- Job: on a tracked mower's welded cage, this post holds the right front of the upper rail above the lower rail.
- Datum: the lower rail's axis at the post's foot. That rail is a 32 mm tube, which climbs forward at 10.5°.
- The upper rail is also a 32 mm tube and runs level fore and aft. Its axis is 258 mm up and 139 mm inboard, at the same fore-and-aft position.
- Two 6 mm hood brackets are welded to the post's front, 83 and 148 mm up. Each is 24 mm high and lies 7 to 13 mm inboard of the datum.
- The hood's side begins 14 mm ahead of the datum; stay behind it.
- Load: at worst the full cargo tray bears on this corner, 630 N down on the upper rail.
- Outdoors, wet, often hosed.
- 300 a year.

The two rails are offset by 139 mm, so the post has to rise and then turn inward. One bent tube does both and saves the weld that two straight pieces would need at the corner, where the bending is greatest.

If the leg takes the whole load as a cantilever, it sees 630 N × 139 mm = 88 N m. A 25 × 4 mm tube has a section modulus of 1,206 mm³, which gives 73 MPa, well inside S355. The 25 mm diameter also stays behind the hood.

The bend has a radius of 50 mm, twice the diameter. It starts about 202 mm up, so both hood brackets land on straight tube, and it leaves some 80 mm straight at the top. Both ends are notched to 32 mm to saddle the rails, the lower notch at the rail's 10.5°. Powder coat follows once the cage is welded.

The part in CadQuery (millimetres):

```python
"""Front post right, drawn where it stands in the machine: x forward, y to the left, z up from the ground. The brief's datum is at (236, -434, 357.3)."""

import math
import cadquery as cq


def sin(degrees):
    return math.sin(math.radians(degrees))


def cos(degrees):
    return math.cos(math.radians(degrees))


TUBE_D, TUBE_WALL, POST_D = 32, 4, 25
RAIL_Y, RAIL_Z = 434, 346
FRONT_KINK, BUMPER_X, BUMPER_Z = 175, 520, 410
TOP_Y, TOP_Z = 295, 615
FRONT_POST_X, FRONT_POST_Z = 236, 606
BUMPER_SLOPE = math.degrees(math.atan2(BUMPER_Z - RAIL_Z, BUMPER_X - FRONT_KINK))
POST_BEND = 2 * POST_D
END_GAP = 11


def bumper_z(x):
    return RAIL_Z + (x - FRONT_KINK) * math.tan(math.radians(BUMPER_SLOPE))


FRONT_FOOT = (FRONT_POST_X, -RAIL_Y, bumper_z(FRONT_POST_X))
FRONT_KNEE = (FRONT_POST_X, -RAIL_Y, FRONT_POST_Z)
FRONT_HEAD = (FRONT_POST_X, -TOP_Y, TOP_Z)

# centre line, drawn from the knee
head_slope = math.degrees(math.atan2(TOP_Z - FRONT_POST_Z, RAIL_Y - TOP_Y))
head_run = math.hypot(RAIL_Y - TOP_Y, TOP_Z - FRONT_POST_Z) - END_GAP
reach = POST_BEND * math.tan(math.radians((90 - head_slope) / 2))
start_z = FRONT_FOOT[2] + END_GAP
path = (
    cq.Workplane("YZ", origin=FRONT_KNEE)
    .moveTo(0, start_z - FRONT_POST_Z)
    .lineTo(0, -reach)
    .tangentArcPoint((reach * cos(head_slope), reach * sin(head_slope)), relative=False)
    .lineTo(head_run * cos(head_slope), head_run * sin(head_slope))
)

post = (
    cq.Workplane("XY", origin=(FRONT_POST_X, -RAIL_Y, start_z))
    .circle(POST_D / 2)
    .circle(POST_D / 2 - TUBE_WALL)
    .sweep(path)
)

# notched where it meets the cage tubes
bumper_way = (cos(BUMPER_SLOPE), 0, sin(BUMPER_SLOPE))
bumper_notch = (
    cq.Workplane(cq.Plane(origin=FRONT_FOOT, xDir=(0, 1, 0), normal=bumper_way))
    .circle(TUBE_D / 2)
    .extrude(25, both=True)
)
top_rail_notch = cq.Workplane("YZ", origin=FRONT_HEAD).circle(TUBE_D / 2).extrude(25, both=True)

result = post.cut(bumper_notch).cut(top_rail_notch)
```
